The fixed base of a desktop robot arm is screwed to a bench with three M4 screws, 68 mm from its centre at the front and both sides, and carries a turntable whose axis stands 10 mm ahead of that centre. Under its top hangs a servo, 32 mm wide, reaching 11.5 mm ahead of the axis and 38.5 mm behind, with its mounting face 36.5 mm above its lowest point and M2 holes in two rows 27 mm apart, used at 14.5 and 30.5 mm behind the axis; above that face rise its 22 mm horn and, from 6 to 33 mm behind the axis, a panel 21 mm wide; on top sit four ball units (body 24 mm, flange 31 mm) at 90° on an 82 mm circle about the centre, and a circuit board hangs beside the servo on four standoffs pressed into the top, 19 and 45 mm ahead of the centre and 23.5 and 46.5 mm to its left. Two leads with plugs already fitted and a snap-in switch (cut-out 19.2 × 12.9 mm) go in at the rear; one ball may press down with 103 N, and in another position the servo is pulled up with 135 N, and 300 are needed a year.

Servo, board and balls hang from or sit on one top face, so I make an open-bottomed box, laser-cut and bent from 2 mm 5052-H32, 114 mm square. That just holds the ball flanges, which reach 56.5 mm from the centre. A height of 39 mm puts the top's underside at 37 mm and leaves the servo 0.5 mm above the bench.

The ball seats are 24.5 mm holes. Their outer edges touch the start of the bends, so they are opened in a jig after bending. A window passes the servo's horn and raised panel, and two slots take its screws.

Three tabs, 12 mm wide, are bent outward from the walls and slotted for M4. In the rear wall two 9.5 mm holes open downward through 5 mm slots, so the leads slip in sideways with their plugs on. The third place is the switch's cut-out. The other walls have three grommet holes each. Grey anodising finishes the box.

The model, in FreeCAD:

```python
"""Base box."""

import math
import FreeCAD as App
import Part
from FreeCAD import Vector

HEAVY = 2
RELIEF = 0.5
M2_HOLE = 2.4
CLINCH_HOLE = 4.2
GRID = 8  # pitch of the servo's holes along each row
SERVO_TOP = 11.5
PANEL_HALF = 10.5
PANEL_END = -33
FLANGE_Y = 13.5
FLANGE_X = [-6.5 - k * GRID for k in range(4)]
HORN_D = 22
SWITCH_CUT = (19.2, 12.9)
BOX, BOX_H = 114, 39
BOX_GAP = 0.5
WALL_PITCH, WALL_HOLE = 28.5, 9.5
LEAD_SLOT = 5  # opens two rear holes to the lower edge, so that leads go in with their plugs on
TAB_W, TAB_REACH, TAB_SLOT, TAB_SLOT_AT = 12, 76, (11, 4.5), 68
AXIS_X = 10
BALL_CIRCLE = 82
CUP_HOLE = 24.5
HUB_AT = (22, 36)
HUB_HOLES = [(x, y) for x in (-3, 23) for y in (-10.5, 12.5)]


def polar(length, angle):
    return Vector(length * math.cos(math.radians(angle)), length * math.sin(math.radians(angle)), 0)


def block(x0, x1, width, z0, z1, y=0):
    """A box from x0 to x1 and z0 to z1, its width centred on y."""
    return Part.makeBox(x1 - x0, width, z1 - z0, Vector(x0, y - width / 2, z0))


def rounded(shape, radius, *corners):
    """The block with its edges along y through the corners (x, z) rounded."""
    spots = [Vector(x, 0, z) for x, z in corners]
    edges = [e for e in shape.Edges if any(e.CenterOfMass.distanceToPoint(p) < 0.001 for p in spots)]
    return shape.makeFillet(radius, edges)


def slot(x, y, z, pitch, width, depth):
    """A slot along x, with pitch between the centres of its ends, from z up."""
    a, r = pitch / 2, width / 2
    p1, p2 = Vector(x - a, y - r, z), Vector(x + a, y - r, z)
    p3, p4 = Vector(x + a, y + r, z), Vector(x - a, y + r, z)
    wire = Part.Wire([
        Part.LineSegment(p1, p2).toShape(),
        Part.Arc(p2, Vector(x + a + r, y, z), p3).toShape(),
        Part.LineSegment(p3, p4).toShape(),
        Part.Arc(p4, Vector(x - a - r, y, z), p1).toShape(),
    ])
    return Part.Face(wire).extrude(Vector(0, 0, depth))


def turned(shape, angle):
    return shape.rotated(Vector(0, 0, 0), Vector(0, 0, 1), angle)


# Each wall is drawn at +x and turned; a spot is the wall's angle and the distance along it
WALLS = (0, 90, 180, 270)
WALL_SPOTS = [(w, k * WALL_PITCH) for w in (0, 90, 270) for k in (-1, 0, 1)]
SUPPLY_SPOT, LOOM_SPOT, SWITCH_SPOT = [(180, k * WALL_PITCH) for k in (-1, 0, 1)]
BALL_SPOTS = [polar(BALL_CIRCLE / 2, a) for a in (0, 90, 180, 270)]
seat = CUP_HOLE

t, corner = HEAVY, 2 * HEAVY
flat = BOX - 2 * (corner + RELIEF)
half = BOX / 2

# Top with its bends, folded down on all four sides
outer = rounded(block(-half, half, flat, 0, BOX_H), corner, (-half, BOX_H), (half, BOX_H))
inner = rounded(
    block(-half + t, half - t, flat + 2, -1, BOX_H - t), t, (-half + t, BOX_H - t), (half - t, BOX_H - t)
)
channel = outer.cut(inner)
walls = [
    turned(block(half - t, half, width, 0, BOX_H - corner - 2 * RELIEF), wall)
    for wall, width in zip(WALLS, 2 * [BOX - 2 * (t + BOX_GAP), BOX])
]
box = channel.multiFuse([turned(channel, 90)] + walls).removeSplitter()

# Bench tabs at the front and both sides, slotted for M4
notch = block(half - corner, half + corner, TAB_W + 2 * t, 0, corner + t)
tab = rounded(block(half - t, TAB_REACH, TAB_W, 0, 2 * corner), 2 * t, (half - t, 0))
tab = tab.cut(rounded(block(half, TAB_REACH + 5, TAB_W + 2, t, 2 * corner + 5), t, (half, t)))
ends = [
    e for e in tab.Edges
    if abs(e.CenterOfMass.x - TAB_REACH) < 0.001 and abs(abs(e.CenterOfMass.y) - TAB_W / 2) < 0.001
]
tab = tab.makeFillet(3, ends)
tab = tab.cut(slot(TAB_SLOT_AT, 0, 0, TAB_SLOT[0] - TAB_SLOT[1], TAB_SLOT[1], t))
for angle in (-90, 0, 90):
    box = box.cut(turned(notch, angle)).fuse(turned(tab, angle))
box = box.removeSplitter()

cuts = []
for wall, y in WALL_SPOTS + [SUPPLY_SPOT, LOOM_SPOT]:
    hole = Part.makeCylinder(WALL_HOLE / 2, 4 * t, Vector(half - 2 * t, y, BOX_H / 2), Vector(1, 0, 0))
    cuts.append(turned(hole, wall))
for wall, y in (SUPPLY_SPOT, LOOM_SPOT):
    cuts.append(turned(block(half - 2 * t, half + 2 * t, LEAD_SLOT, -1, BOX_H / 2, y), wall))
wall, y = SWITCH_SPOT
height, width = SWITCH_CUT
cuts.append(turned(block(half - 2 * t, half + 2 * t, width, (BOX_H - height) / 2, (BOX_H + height) / 2, y), wall))
for spot in BALL_SPOTS:
    cuts.append(Part.makeCylinder(seat / 2, corner, spot + Vector(0, 0, BOX_H - corner)))

low = BOX_H - t
panel = block(AXIS_X + PANEL_END - 0.5, AXIS_X + SERVO_TOP + 0.5, 2 * PANEL_HALF + 0.6, low, BOX_H)
cuts.append(panel.makeFillet(1, [e for e in panel.Edges if abs(e.Length - t) < 0.001]))
cuts.append(Part.makeCylinder(HORN_D / 2 + 1.5, t, Vector(AXIS_X, 0, low)))
for s in (-1, 1):
    cuts.append(slot(AXIS_X + FLANGE_X[2], s * FLANGE_Y, low, 2 * GRID, M2_HOLE, t))
for x, y in HUB_HOLES:
    cuts.append(Part.makeCylinder(CLINCH_HOLE / 2, t, Vector(HUB_AT[0] + x, HUB_AT[1] - y, low)))
for tool in cuts:
    box = box.cut(tool)

result = box.removeSplitter()
Part.show(result)
```
